Each folding arm of a camera quadcopter swings by hand through up to 122° about this part, which stands between two frame plates 22 mm apart and also holds them at that distance. The arm's tube, 16 mm outside with 1 mm walls, has a 5.0 mm reamed hole across it; each plate, 1.5 mm thick, has a 2.7 mm hole on the same axis for an M2.5 × 6 screw. Three motor wires of 2 mm pass beside it inside the tube, their row 4.4 mm from its axis; the motor's torque pushes it sideways with about 8 N, outdoors in dry weather, and 4,000 are needed a year.

A plain round post does both jobs, pivot and spacer. It is turned from 6061-T6 bar and left bare, which dry weather allows.

Its diameter is 4.94 mm, which leaves 0.06 mm in the tube's hole: free to turn by hand, with little shake at the motor. The wires then pass with about 0.9 mm to spare. Its length is the plates' 22 mm, so the screws clamp the plates against its ends and not against the moving arm.

Both ends are tapped M2.5, 7 mm deep. The screws reach 4.5 mm in, so they never touch the end of the thread. The 2.05 mm tapping hole runs right through, and 1.2 mm of wall remains round the thread. A 0.3 mm chamfer at each end leads the bush into the tube.

CAD program (CadQuery, mm):

```python
"""Pivot bush."""

import cadquery as cq

GAP = 22  # between the two frame plates
PIVOT_D, PIVOT_PLAY = 5, 0.06
EDGE = 0.3  # lead-in at every end
TAP_DRILLS = {2: 1.6, 2.5: 2.05, 3: 2.5, 6: 5, 8: 6.8}
POST_THREAD = 7
d = PIVOT_D - PIVOT_PLAY
length = GAP
thread = 2.5
depth = POST_THREAD

post = (
    cq.Workplane("XY")
    .circle(d / 2)
    .extrude(length)
    .edges("%CIRCLE")
    .chamfer(EDGE)
    .faces("<Z")
    .workplane()
    .hole(thread, depth)
    .faces(">Z")
    .workplane()
    .hole(TAP_DRILLS[thread])
    .faces(">Z")
    .workplane()
    .hole(thread, depth)
)

result = post
```
